The far end of a leak-sensing rope lies on the floor, often in water, and needs closing. Inside it, two bare wire loops join the sensing wires to their return wires. If water reaches them, the sensor sees a false alarm.

Measure from the rope's cut end. The rope is 5 across, made of two twisted TPE lobes of 2.7 with a 1 mm wire in each groove, 0.95 from the rope's axis, one turn in 36 mm. The loops, of 0.5 wire, stand about 1 mm beyond the cut. The wires are exposed along the rope's outside, so cover only what you need: no more than 10 mm of rope. People will step on it and drag it. 0 to 55 °C, 50,000 a year.

A slipped-on cap would leave the rope's grooves open as channels to the loops. TPE moulded over the end fills the grooves and surrounds the loops, and it gives when stepped on.

The cap is 12 long. It grips 8 mm of rope and runs 4 mm past the cut. The twisted lobes alone don't keep it from being dragged off: at one turn in 36 mm it could screw off them in less than a quarter turn. The bond between its TPE and the rope's has to hold it. With loops 1 mm high, the 4 mm past the cut leaves about 3 mm of solid material at the tip.

It is 7.5 across, so 1.25 covers the lobes. Toward the rope it narrows to 6.3 over the first 3 mm, and the tip is rounded by 2, so it slides over cable ties and floor edges without catching.

The tool closes on the rope's lobes where they leave the cap. Whether the bond keeps water out for years has to be tested by soaking, and whether it holds the cap on, by pulling.

CAD program (CadQuery, mm):

```python
"""End cap. z = 0 is its mouth, where the rope goes in; the rope's cut end is at z = -8 and the cap's tip at z = -12."""

import cadquery as cq

BARREL_END = 6.3
ROPE_D = 5
LOBE_D = 2.7
SENSE_D = 1
SENSE_AT = 0.95
TWIST = 36
END_D, END_L, END_GRIP, RETURN_D = 7.5, 12, 8, 0.5  # the cap on the rope's far end

LOBE_AT = (ROPE_D - LOBE_D) / 2


def end_cap_form():
    return (
        cq.Workplane("XZ")
        .polyline([(0, 0), (BARREL_END / 2, 0), (END_D / 2, -END_L / 4), (END_D / 2, -END_L), (0, -END_L)])
        .close()
        .revolve(360, (0, 0, 0), (0, 1, 0))
        .faces("<Z")
        .edges()
        .fillet(2)
    )


def rope_section():
    """Two white lobes, with a black sensing wire in each groove. Each lobe buries a return wire, drawn only where it comes out"""
    return (
        cq.Sketch()
        .push([(LOBE_AT, 0), (-LOBE_AT, 0)])
        .circle(LOBE_D / 2)
        .reset()
        .push([(0, SENSE_AT), (0, -SENSE_AT)])
        .circle(SENSE_D / 2)
        .reset()
        .clean()
    )


def on_rope(piece, turn=0):
    """Turns a piece at the rope's end to its place on the right-handed twist."""
    return piece.rotate((0, 0, 0), (0, 0, 1), turn - 360 * END_GRIP / TWIST)


def twisted(section, top):
    length = top + END_GRIP
    return (
        cq.Workplane("XY", origin=(0, 0, -END_GRIP))
        .placeSketch(section)
        .twistExtrude(length, 360 * length / TWIST)
    )


def make_return_wire():
    """Its bared end, bent from the middle of a lobe over to a sensing wire."""
    middle = (LOBE_AT / 2, SENSE_AT / 2)
    return (
        cq.Workplane("XY", origin=(0, 0, -END_GRIP))
        .moveTo(LOBE_AT, 0)
        .circle(RETURN_D / 2)
        .revolve(180, middle, (middle[0] + SENSE_AT, middle[1] + LOBE_AT))
    )


# The rope's last stretch with both loops, as the end cap holds it.
cap = end_cap_form().cut(on_rope(twisted(rope_section(), 1)))
for turn in (0, 180):
    cap = cap.cut(on_rope(make_return_wire(), turn))

result = cap
```
